This part closes the end of a small motor, carries the rear shaft bearing and gives a brake its seat. Distances run outward from the housing's rim.

- Housing: outside 86 mm, bore 69.04; four M3 threads on a 78 mm circle, and a 4 mm dowel on the same circle, 45° from a thread, standing out 5 mm.
- Windings: 44 to 64 mm across, ending 2 mm inside the rim.
- Bearing: 15 × 24 × 5, from −3 to 2 mm. Its outer ring floats under a wave washer, 19.5 × 23.8, pressed to 1.5 mm with 25 N.
- Shaft: 15 mm, passing right through.
- Brake: seats at 5 mm; three M3 screws on a 48 mm circle, 30° from the dowel's line; 0.75 N m.

The bearing must run true to the housing bore. 400 a year, four per machine.

Loads are small: the brake's 0.75 N m is about 10 N on each of three screws. Alignment decides the part. It is turned from 6061-T6, with the 69 mm spigot and the 24.02 mm bearing seat cut in one chucking so that they share an axis.

The seat is 6.5 mm deep, for 5 mm of bearing and 1.5 mm of washer. Behind it the bore narrows to 19 mm, which backs the washer and leaves 2 mm round the shaft.

The spigot enters the housing by only 1.5 mm, because the windings end at 2. The bearing needs more depth, so a 32 mm boss reaches 3 mm in, through the middle of the windings.

The flange is 5 mm thick, to the brake's seat. The brake's M3 threads run through flange and spigot, 6.5 mm in all. A 4.1 mm hole over the dowel lets the cap on in one position only.

The part in CadQuery (millimetres):

```python
"""Motor cap. z runs outward, and the housing's rim lies at z = 80."""

import cadquery as cq

MOTOR_D = 86
MOTOR_TOP = 80
CAP_PCD = 78
STATOR_D = 69
REAR_BEARING, REAR_BEARING_Z, WAVE_WASHER_T, CAP_SPIGOT = (15, 24, 5), 77, 1.5, 1.5  # 6802-2RS, floating under a wave washer
BRAKE_Z = 85
BRAKE_PCD = 48
CLEAR = {3: 3.4, 4: 4.5, 5: 5.5, 6: 6.6, 8: 9, 10: 11}
LEAD_IN = 0.4
SLIP = 0.02  # play for a part that is slid in

CAP_DOWEL = (CAP_PCD / 2, 0)
REAR_BEARING_TOP = REAR_BEARING_Z + REAR_BEARING[2]
CAP_SHOULDER = REAR_BEARING_TOP + WAVE_WASHER_T

# flange, spigot and bearing boss, from the brake side down
cap = (
    cq.Workplane("XY", origin=(0, 0, MOTOR_TOP))
    .circle(MOTOR_D / 2)
    .extrude(BRAKE_Z - MOTOR_TOP)
    .faces(">Z").edges().chamfer(LEAD_IN)
    .faces("<Z").workplane()
    .circle(STATOR_D / 2)
    .extrude(CAP_SPIGOT)
    .faces("<Z").edges().chamfer(LEAD_IN)
    .faces("<Z").workplane()
    .circle(REAR_BEARING[1] / 2 + 4)
    .extrude(MOTOR_TOP - CAP_SPIGOT - REAR_BEARING_Z)
)

# bearing seat, open to the brake through a smaller bore
cap = (
    cap.faces("<Z").workplane()
    .cboreHole(REAR_BEARING[1] - 5, REAR_BEARING[1] + SLIP, CAP_SHOULDER - REAR_BEARING_Z)
    .faces("<Z").edges().chamfer(LEAD_IN)
)

# cap screws, dowel and the brake's threads
cap = (
    cap.faces(">Z").workplane(origin=(0, 0, BRAKE_Z))
    .polarArray(CAP_PCD / 2, 45, 360, 4)
    .hole(CLEAR[3])
    .faces(">Z").workplane(origin=(0, 0, BRAKE_Z))
    .pushPoints([CAP_DOWEL])
    .hole(4.1)
    .faces(">Z").workplane(origin=(0, 0, BRAKE_Z))
    .polarArray(BRAKE_PCD / 2, 30, 360, 3)
    .hole(3)
)

result = cap
```
